- Stands between a cylinder block and a clear plastic oil cup, and leads oil from one to the other without pressure.
- Datum: the axis of a Ø4 oil hole, the same in both flat faces.
- Two M5 screws, 22 mm to each side of the datum, pass through the cup's foot and this part into the block.
- The block's flat is 60 wide and reaches 12.5 mm below the datum.
- From 6.5 mm above the datum, the cup's body overhangs its back face by up to 10.5 mm towards the cylinder. Keep at least 6 mm of air between cup and cylinder.
- Both joints must stay oil-tight; the screws are tightened to only 2 N m.
- 1,500 a year, at low cost.

This is a short piece of flat bar, provided that a stock section fits. The overhang of 10.5 mm plus 6 mm of air asks for at least 16.5 mm between the faces; 19.05 mm bar gives that and leaves 8.5 mm of air. Its other side, 12.7 mm, puts the top 6.35 mm above the oil hole, just under the cup's overhang. So only the length is sawn, 58 mm, inside the block's 60 mm flat.

It is 6061 aluminium, drilled with a 4 mm oil hole and two 5.5 mm screw holes, and black anodised.

Each face has a round seat, Ø9 and 1.15 mm deep, for an O-ring of 6 x 1.5 mm. The ring is squeezed by 0.35 mm and the faces then meet metal to foot, so a light screw torque is enough to seal. With both seats in this part, the block and the moulded cup can stay flat.

CAD program (OpenSCAD, mm):

```openscad
// Cup spacer. The oil hole runs along z, from the cup's face at z = 0 to the block; y is up in use.

$fn = 96;
eps = 0.01;

FACE_CORD = 1.5;
FACE_SINK = 1.15;
CLEAR_5 = 5.5;
FEED_D = 4;
CUP_SCREW_Y = 22;
SPACER_T = 19.05;
SPACER_H = 12.7;
SPACER_L = 58;
FACE_RING = 6;  // O-rings in the spacer

module bore(d, z, h) {
    translate([0, 0, z])
        cylinder(d = d, h = h);
}

module hole(d) {
    bore(d, -eps, SPACER_T + 2 * eps);
}

module spacer() {
    difference() {
        translate([-SPACER_L / 2, -SPACER_H / 2, 0])
            cube([SPACER_L, SPACER_H, SPACER_T]);
        hole(FEED_D);
        for (z = [-eps, SPACER_T - FACE_SINK])
            bore(FACE_RING + 2 * FACE_CORD, z, FACE_SINK + eps);
        for (x = [CUP_SCREW_Y, -CUP_SCREW_Y])
            translate([x, 0, 0])
                hole(CLEAR_5);
    }
}

spacer();
```
